A 165 W server processor heats a copper base plate, 78 mm across the air stream and 108 mm along it. This part stands on the plate's middle and gives about 120 W of that heat to the air, which arrives at about 43 °C; smaller fins at its sides take the rest. From the plate's centre, sprung screws stand 32 mm to each side and 46 mm up and down stream, with springs 10 mm in diameter. The lid is 21.8 mm above the plate. Two processors in each of 3,000 servers a year make 6,000.

Area decides this part. Between the springs there is 54 mm, and I fill 48.3 mm of it with 33 copper plates, each 0.3 mm thick, 19.5 mm high and as long as the base. At 1.5 mm pitch the channels are 1.2 mm wide and offer about 0.135 m². With roughly 90 W/m²K and a fin efficiency of 0.84, 120 W needs 120 / (90 x 0.135 x 0.84) = 12 K between fins and air, still to be tested.

Plates this thin and close cannot be extruded, so they are stamped with folded flanges and locked into a zipper stack. The flanges set the pitch. At the foot they form a continuous floor to solder to the base. At the top, five bands 6 mm wide hold the spacing. Copper takes the solder directly and carries heat to the fin tips better than aluminium.

CAD program (FreeCAD, mm):

```python
"""CPU fins."""

import FreeCAD as App
import Part
from FreeCAD import Vector

FIN_T = 0.3
FIN_PITCH = 1.5
BAND = 6
CPU_FINS = dict(length=108, height=19.5, count=33, bands=(-51, -30, 0, 30, 51))


def fin_stack(length, height, count, bands):
    """Zipper fins: air runs along x, the plates are stacked along z about z = 0."""
    width = (count - 1) * FIN_PITCH + FIN_T
    stack = Part.makeBox(length, height, width, Vector(-length / 2, 0, -width / 2))
    gaps = [
        Part.makeBox(
            length,
            height,
            FIN_PITCH - FIN_T,
            Vector(-length / 2, FIN_T, -width / 2 + FIN_T + i * FIN_PITCH),
        )
        for i in range(count - 1)
    ]
    straps = [
        Part.makeBox(BAND, FIN_T, width, Vector(x - BAND / 2, height - FIN_T, -width / 2))
        for x in bands
    ]
    return stack.cut(gaps).fuse(straps).removeSplitter()


result = fin_stack(**CPU_FINS)
Part.show(result)
```
